Two fixed gear pins in a small gearbox stand upright in the body, and the moulded cover steadies their upper ends. This part sits in the cover between pin and plastic. Each product takes two, so 200,000 a year.
- Pin: 1.5 mm diameter, hardened, chamfered. It reaches 1.3 mm into the cover's boss, whose inner face is the datum.
- The cover drops over both pins at once, 9.0 mm apart, and must not jam. In body and cover alike, that spacing may be off by 0.06 mm. The longer pin is held 9.0 mm below the datum.
- Cover boss: glass-filled nylon, 4.8 mm across, with up to 1.8 mm of depth. Its hole is moulded 2.96 mm across, with a 0.2 mm lead-in.
- Sideways load at stall: 114 N. The pin doesn't turn.
- A steel gear turns 0.3 mm below the datum and can float up; it mustn't rub on the plastic. Greased.
- It has to stay in the cover without glue.

Bare in the nylon, the pin would press with at least 114 / (1.5 x 1.3) = 58 MPa and slowly widen its hole. A sleeve of 3.0 mm diameter, 1.6 mm deep in the boss, bears over 1.25 mm between the hole's lead-in and its own chamfer. It brings that down to 114 / (3.0 x 1.25) = 30 MPa and still leaves 0.9 mm of boss around it. It is 1.8 mm long, so its end stands 0.2 mm proud and keeps the gear off the nylon.

Brass C360 turns and reams quickly and runs well against the steel gear's face. The bore is 1.51 mm: loose enough to slide on a pin, with only 0.01 mm of play to add to the gears' slop. That doesn't take up the spacing, which can differ by 0.12 mm between body and cover. The pins must spring by the other 0.11 mm, and the longer one alone does so under 3 x 210,000 x 0.249 x 0.11 / 9.0³ = 24 N. Greased, that is a few newtons of drag at each pin, so at worst the cover needs a light push.

Both ends have a 0.3 mm lead-in, so the cover finds two pins at once and the bush can be fed either way round. Small outer chamfers of 0.15 mm start it in the boss and leave a flat ring for the gear to rub on. The outside is knurled to 3.0 mm, 0.04 mm over the hole, to grip the nylon.

The part in FreeCAD (millimetres):

```python
"""Pin bush. Z = 0 is the end toward the gear, 0.2 mm below the brief's datum, and +Z runs into the boss. The knurl isn't drawn."""

import FreeCAD as App
import Part
from FreeCAD import Vector

LEAD_IN = 0.3  # at both mouths of the bore
CHAMFER = 0.15
BUSH_D = 3.0
BUSH_L = 1.8
BUSH_BORE = 1.51


def lead_in(d, mouth, inward, size=LEAD_IN):
    """A 45 degree chamfer for the mouth of a hole that runs inward from that point."""
    return Part.makeCone(d / 2 + size, d / 2 - size, 2 * size, mouth, inward)


bore = BUSH_BORE

part = Part.makeCylinder(BUSH_D / 2, BUSH_L)
part = part.makeChamfer(CHAMFER, [e for e in part.Edges if isinstance(e.Curve, Part.Circle)])
part = part.cut(Part.makeCylinder(bore / 2, BUSH_L + 2, Vector(0, 0, -1)))
part = part.cut(lead_in(bore, Vector(0, 0, 0), Vector(0, 0, 1)))
part = part.cut(lead_in(bore, Vector(0, 0, BUSH_L), Vector(0, 0, -1)))

result = part.removeSplitter()
Part.show(result)
```
